This strip guards the measuring edge of a folding ruler's wooden leg and stiffens the leg near its centre joint. Datum: hinge end x 0, outside face y 0, inside face y 4.5 mm.
- Lies flush in a 0.8 mm deep step along the edge.
- An eye 4.6 mm across, on the next leg, turns about (0, 4.5) in the strip's plane. Open, the next leg's strip butts against x 0.
- Flush 1.6 mm pins at y 2.25; x 5.5, 12, 38, 64, 90 and 116.
- From x 134.05 on, 1 mm plates cover both faces of the leg out to its edge, leaving y 1 to 3.5 free. That space ends at x 140.55.
- The wood thins to 2.5 mm at x 121.55. A 10 N push on the ruler's end bends the leg flatwise there with 2.7 N·m.
- Knocks, sweat; 20,000 a year.

Where the wood thins, the strip has to help, so it keeps its full 4.5 mm height until x 133.65, 12.1 mm past that point. Cut down to 2.5 mm there, it would have under a third of the bending strength (2.5² against 4.5²). Only then does it narrow to a tongue, 2.5 mm high and 6.8 mm long, that goes between the plates and ends 0.1 mm short of the space.

C260 brass strip of 0.8 mm stands up to knocks and doesn't rust. It is pierced, countersunk and blanked, with 0.4 mm corner radii for the die. The 1.6 mm holes are twice the stock's thickness, and countersinks 0.4 mm deep in the outer face keep the pins flush.

At the hinge, a notch of 2.6 mm radius clears the neighbour's eye by 0.3 mm. The straight end left below it is part of the open stop.

The part in FreeCAD (millimetres):

```python
"""Left middle binding."""

import math

import FreeCAD as App
import Part
from FreeCAD import Vector

INCH = 25.4
LEG = 6 * INCH
THICK = 4.5
SETBACK = 0.3  # the folded tips lie short of the shoulders, so that the centre joint opens past them
MIDDLE_L = LEG + SETBACK / 2
FIT = 0.1  # past leaves, tips and bindings; the centre plates butt on the wood
CORNER = 0.4  # radius on blanked outlines
STRIP = 0.8
BARREL = 4.6
HOLLOW = BARREL + 0.6  # round the barrel, in the legs' ends
PLATE = 1
TAIL = 12
LAP = 18.5  # from the shoulder to the seam where the binding, having bridged the root of the wooden tongue, goes between the plates
PIN = 1.6
SINK = 0.4
LEAF_PINS = [5.5, 12]
MIDDLE_PINS = [LEAF_PINS[1] + 26 * n for n in range(1, 5)]

length = MIDDLE_L - TAIL - FIT
pins = LEAF_PINS + MIDDLE_PINS
tongue_l = LAP + CORNER - TAIL - FIT
rebate = PLATE

step = length - tongue_l
hollow_r = HOLLOW / 2
hollow_mid = hollow_r * math.sqrt(0.5)
bottom = -STRIP / 2

outline = Part.makePolygon([
    Vector(0, THICK - hollow_r, bottom),
    Vector(0, 0, bottom),
    Vector(step, 0, bottom),
    Vector(step, rebate, bottom),
    Vector(length, rebate, bottom),
    Vector(length, THICK - rebate, bottom),
    Vector(step, THICK - rebate, bottom),
    Vector(step, THICK, bottom),
    Vector(hollow_r, THICK, bottom),
])
hollow = Part.Arc(
    Vector(hollow_r, THICK, bottom),
    Vector(hollow_mid, THICK - hollow_mid, bottom),
    Vector(0, THICK - hollow_r, bottom),
).toShape()
strip = Part.Face(Part.Wire(outline.Edges + [hollow])).extrude(Vector(0, 0, STRIP))

upright = [e for e in strip.Edges if abs(e.Vertexes[0].Z - e.Vertexes[-1].Z) > STRIP / 2]
strip = strip.makeFillet(CORNER, upright)

# countersunk in the lower face
holes = []
for x in pins:
    holes.append(Part.makeCone(PIN / 2 + SINK, PIN / 2, SINK, Vector(x, THICK / 2, bottom)))
    holes.append(Part.makeCylinder(PIN / 2, STRIP - SINK, Vector(x, THICK / 2, bottom + SINK)))

result = strip.cut(holes)
Part.show(result)
```
